- Carries the roller blocks of a travelling gantry. Some rails stand, others hang.
- Datum: the rail's front edge, and the milled seat under it.
- The seat begins 60 mm behind the front edge and ends at a shoulder, 119.5 mm behind it and 4 mm high. It can be tapped.
- Seats are 1,385 mm long and follow each other every 1,398 mm, in runs of eleven and of five.
- The bought blocks are made for a rail 29.5 mm thick. Their rollers, 80 mm across and 30 mm wide, run on both faces, from 3 to 33 mm behind the front edge. Another roller runs on that edge, and on some tracks guide rollers run on the rear edge.
- Worst load on one roller: about 17 kN toward the seat, 6 kN away from it.
- Greased, indoors, dusty. 640 pieces a year.

Rollers run on faces and edges, and the front half of the rail hangs free. A 17 kN roller, 30 mm wide and 80 mm across, presses with about 710 MPa, too much for soft steel over years of rolling. So the rail is C45 bar, induction-hardened all round, then straightened and ground to 119.5 × 29.5 mm.

The overhang is no trouble. The roller's middle lies 42 mm in front of the seat. If 100 mm of rail share its load, the bending stress is about 49 MPa. At a joint only the 50 mm on one side share it, and the stress is about 98 MPa, still low for C45.

One rail covers one seat, so a worn length can be changed alone. At the seats' full pitch, 1,398 mm, it would leave no gap for errors of length, or to drop a new one into. So it is 1,397.8 ± 0.1 mm long, which leaves 0.1 to 0.3 mm at each joint. A roller 80 mm across sinks less than 0.001 mm into that. Fourteen M12 screws, 100 mm apart, sit 86 mm from the front edge, clear of the rollers. That is 26 mm behind the tipping edge, so a roller pulls with 17 × 42/26 = 27 kN, shared by about two screws. At a joint the last screw, 50 mm from the end, takes nearly all of it. A load away from the seat pulls with 18 kN. One M12 screw of class 12.9, tightened to about 70 kN, holds either. The screws' heads lie 0.5 mm below the face.

CAD program (CadQuery, mm):

```python
"""Rail."""

import math
import cadquery as cq

CLEAR = {3: 3.4, 4: 4.5, 5: 5.5, 6: 6.6, 8: 9, 10: 11, 12: 13.5, 16: 17.5, 20: 22, 24: 26}

RAIL_W = 119.5
RAIL_T = 29.5
RAIL_SCREW_IN = 86
RAIL_SCREWS = 14
RACK_TEETH = 89
RACK_PITCH = math.pi * 5
RAIL_L = RACK_TEETH * RACK_PITCH
RAIL_GAP = 0.2  # each rail is this much shorter than the seats' pitch, within 0.1 each way, so that a new one drops in

rail = (
    cq.Workplane("XY")
    .box(RAIL_L - RAIL_GAP, RAIL_W, RAIL_T, centered=(True, False, False))
    .faces(">Z")
    .workplane(origin=(0, RAIL_SCREW_IN, RAIL_T))
    .rarray(RAIL_L / RAIL_SCREWS, 1, RAIL_SCREWS, 1)
    .cboreHole(CLEAR[12], 20, RAIL_T - 17)
)

result = rail
```
